- Holds the camera and video module under the nose of a small quadcopter, 50,000 a year.
- Datum: x forward from the craft's centre, y from its middle plane, depth d down from the belly's flat underside. The ground is at d 30.
- Belly: 1.4 mm screws at (25, 8.5) and (47.8, ±10), into 2.8 mm bosses that stand 0.4 mm proud.
- Camera head: 8.5 mm square, 4.5 mm deep, back at x 41.5. Its 7 mm lens barrel lies at y 0, d 15.1 and ends at x 50.5.
- Video module: 22 wide, 19.4 tall, 1 mm thick, upright with its middle at x 40.9. It gives off 1 W, and is switched off after 90 s with the rotors still, so that it stays under 85 °C on the ground. A flat cable reaches its rear from a belly slot at x 28.5 to 33.5.
- Both items go in from above, without screws or glue.
- Free room: x 19.1 to 51, and y ±13 between the belly's side walls.
- In a crash the two push with about 1 N. Dry outdoor use.

Everything enters from above, so the housing is an open-topped tub that the belly closes. The camera goes in first, about 2 mm behind its place, and slides forward until its lens sits in the opening; the module then drops in behind it. It is injection moulded in ABS with walls of about 1 mm. At 20.7 mm deep it takes the module's full height and stays 9.3 mm off the ground.

A push of 1 N needs no screws. The module's edges drop into two closed slots 11.5 mm high, whose ends bite about 0.1 mm on each side near the floor. Two upright ribs bite as much on the camera head, which also rests on a low rib that sets the lens height.

The 1 W must get out. Four louvres in the rear wall, two in each side and three slots in the floor open the space behind the module, where the cable also has room to turn. The mould forms the louvres without slides: the inner walls lean 3° there, so that its halves can shut against each other, which thickens these walls to about 1.5 mm at the floor.

The 7.2 mm lens opening faces forward and does need a slide. Three ears with shallow seats locate on the bosses.

CAD program (build123d, mm):

```python
"""Camera housing. X and Y are the brief's; Z runs up from the ground, so depth d lies at z = 30 - d."""

import math
from functools import cache
from build123d import *

WALL = 1.0
RIB = 0.9
RIB_DRAFT = 0.55
SHUT_OFF = 3  # the least lean of an edge along which the mould's halves shut on each other
CORNER_R = WALL / 2  # inside, where two walls meet
PLAY = 0.2
CRUSH = 0.1  # by which a rib or slot end bites on each side of what it holds
BODY_SCREW = (1.4, 5, 1.1, 1.6)
BOSS_D = 2.8
NOSE = 52
CEILING = 30
SPIGOT = 0.4
CAMERA_SCREWS = [(25, 8.5), (47.8, 10), (47.8, -10)]
EAR_D, EAR = 5.0, 1.5
LENS_Z, LENS_D, LENS_X, LENS_SINK = 14.9, 7, 50.5, 0.8
HOUSING = [(27.5, 12.6, 2.5), (43, 12.6, 3), (50.4, 4.9, 2)]  # half its plan
HOUSING_BOTTOM, HOUSING_R = 9.3, 1.5
CAMERA_X, CAMERA_SIDE = 41.5, 8.5
VIDEO, VIDEO_SLOT, SLOT_WALL = (22, 19.4, 1), 12, 1.2  # width, height, thickness; the height and wall of its slots
VIDEO_AT = (CAMERA_X - 0.1 - VIDEO[2] / 2, 0, HOUSING_BOTTOM + WALL)
LOUVRE_W, LOUVRE_TOP, LOUVRE_PITCH = 1.6, 26, 3.4
UP = (Align.CENTER, Align.CENTER, Align.MIN)


def slope(degrees):
    return math.tan(math.radians(degrees))


def rounded(corners):
    """A face through corners (x, y) or (x, y, radius)."""
    with BuildSketch() as face:
        Polygon(*[c[:2] for c in corners], align=None)
        for x, y, *radius in corners:
            if radius:
                fillet(face.vertices().sort_by_distance((x, y, 0))[0], radius[0])
    return face.sketch


def turned(profile):
    """A solid about Z from corners (radius, z) or (radius, z, edge radius)."""
    with BuildPart() as solid:
        with BuildSketch(Plane.XZ):
            add(rounded(profile))
        revolve(axis=Axis.Z)
    return solid.part


def pin(x, y, start, end, d):
    return Solid.make_cylinder(d / 2, abs(end - start), Plane((x, y, start), z_dir=(0, 0, end - start)))


def recesses(places, face, spigot=BOSS_D):
    """Seats in an upper face for the spigots of the bosses that it is screwed to."""
    return [pin(x, y, face - SPIGOT, face + 1, spigot + PLAY) for x, y in places]


def closed(profile):
    return [(0, profile[0][1]), *profile, (0, profile[-1][1])]


def housing_body(inset):
    with BuildPart() as body:
        with BuildSketch(Plane.XY.offset(CEILING)):
            add(rounded([(x, -y, r) for x, y, r in HOUSING] + HOUSING[::-1]))
            if inset:
                offset(amount=-inset)
        extrude(amount=HOUSING_BOTTOM + inset - CEILING, taper=1)
        fillet(body.edges().group_by(Axis.Z)[0], HOUSING_R - inset)
    return body.part


def housing_room():
    """The housing's inside. Behind the video board its walls lean more, since the louvres shut off on them."""
    (rear, half, corner), inset = HOUSING[0], WALL + (CEILING - LOUVRE_TOP) * (slope(1) - slope(SHUT_OFF))
    side = [(rear + inset, half - inset, corner - inset), (VIDEO_AT[0] - VIDEO[2] / 2 - SLOT_WALL, half - inset), (VIDEO_AT[0], half + 2), (2 * NOSE, half + 2)]
    with BuildPart() as room:
        with BuildSketch(Plane.XY.offset(CEILING)):
            add(rounded([(x, -y, *r) for x, y, *r in side] + side[::-1]))
        extrude(amount=HOUSING_BOTTOM + WALL - CEILING, taper=SHUT_OFF)
        fillet(room.edges().group_by(Axis.Z)[0], CORNER_R)
        add(housing_body(WALL), mode=Mode.INTERSECT)
    return room.part


def lens_bore():
    """The lens's opening with its countersunk ring."""
    r = LENS_D / 2 + 0.1
    return turned(closed([(r, -2), (r, -LENS_SINK), (r + LENS_SINK, 0), (r + LENS_SINK, 40)])).moved(Location((LENS_X, 0, LENS_Z), (0, 90, 0)))


def louvres():
    """Slots up the rear wall and both sides, behind the video board."""
    rear, half = HOUSING[0][:2]
    places = [Location((rear, LOUVRE_PITCH * k)) for k in (-2, -1, 0, 1)] + [Location((rear + 4.6 + LOUVRE_PITCH * k, side * half), 90) for k in (0, 1) for side in (-1, 1)]
    with BuildPart() as slots:
        with BuildSketch(Plane.XY.offset(HOUSING_BOTTOM - 1)):
            with Locations(*places):
                Rectangle(4.6, LOUVRE_W + 0.3)
        extrude(amount=LOUVRE_TOP - HOUSING_BOTTOM + 1, taper=1)
    return slots.part


@cache
def make_camera_housing():
    floor, cheek_top = HOUSING_BOTTOM + WALL / 2, LENS_Z + CAMERA_SIDE / 2
    with BuildPart() as ribs:  # closed slots that wedge the video board's edges, and a cradle whose two ribs bite on the camera
        with BuildSketch(Plane.XY.offset(floor)):
            with Locations((VIDEO_AT[0], 0)):
                with GridLocations(1, VIDEO[0] + 0.4, 1, 2):
                    Rectangle(VIDEO[2] + 2 * SLOT_WALL, 4)
        extrude(amount=VIDEO_SLOT, taper=RIB_DRAFT)
        with BuildSketch(Plane.XY.offset(VIDEO_AT[2])):
            with Locations((VIDEO_AT[0], 0)):
                Rectangle(VIDEO[2] + 0.02, VIDEO[0] - 2 * CRUSH)
        extrude(amount=VIDEO_SLOT, taper=-RIB_DRAFT, mode=Mode.SUBTRACT)
        with BuildSketch(Plane.XY.offset(floor + VIDEO_SLOT - 0.7)):
            with Locations((VIDEO_AT[0], 0)):
                Rectangle(VIDEO[2] + 0.2, VIDEO[0])
        extrude(amount=0.8, taper=-20, mode=Mode.SUBTRACT)
        with BuildSketch(Plane.XY.offset(floor)):
            for side in (-1, 1):
                crest = CAMERA_SIDE / 2 - CRUSH - 0.05
                with Locations((CAMERA_X + 1.7, 0)):
                    add(rounded([(x, side * y) for x, y in [(0.35, crest), (0.6, crest + 0.6), (0.6, crest + 3), (-0.6, crest + 3), (-0.6, crest + 0.6), (-0.35, crest)][::side]]))
        extrude(amount=cheek_top - floor, taper=RIB_DRAFT)
        with BuildSketch(Plane.YZ.offset(CAMERA_X)):
            Polygon((-crest, cheek_top - 1.5), (crest, cheek_top - 1.5), (crest + 0.7, cheek_top + 0.1), (-crest - 0.7, cheek_top + 0.1), align=None)
        extrude(amount=4, mode=Mode.SUBTRACT)
        with Locations((CAMERA_X + 1.7, 0, floor)):
            Box(RIB, CAMERA_SIDE + 2, LENS_Z - CAMERA_SIDE / 2 - floor, align=UP)
        add(housing_body(WALL / 2), mode=Mode.INTERSECT)
    with BuildPart() as housing:
        add(housing_body(0))
        with BuildSketch(Plane.XY.offset(CEILING)):
            for x, y in CAMERA_SCREWS:
                SlotCenterPoint((x + (1 if x < CAMERA_X else -0.7), y - (x > CAMERA_X) * math.copysign(0.7, y)), (x, y), EAR_D)
        extrude(amount=-EAR)
        add(housing_room(), mode=Mode.SUBTRACT)
        add(ribs.part)
        add(recesses(CAMERA_SCREWS, CEILING), mode=Mode.SUBTRACT)
        add([pin(x, y, CEILING - EAR - 0.1, CEILING, BODY_SCREW[3]) for x, y in CAMERA_SCREWS] + [lens_bore(), louvres()], mode=Mode.SUBTRACT)
        with BuildSketch(Plane.XY.offset(HOUSING_BOTTOM - 1)):  # vents in the floor behind the video board
            with Locations((HOUSING[0][0] + 7.4, 0)):
                with GridLocations(3, 1, 3, 1):
                    SlotOverall(16, LOUVRE_W, rotation=90)
        extrude(amount=3, mode=Mode.SUBTRACT)
    return housing.part


result = make_camera_housing()
```
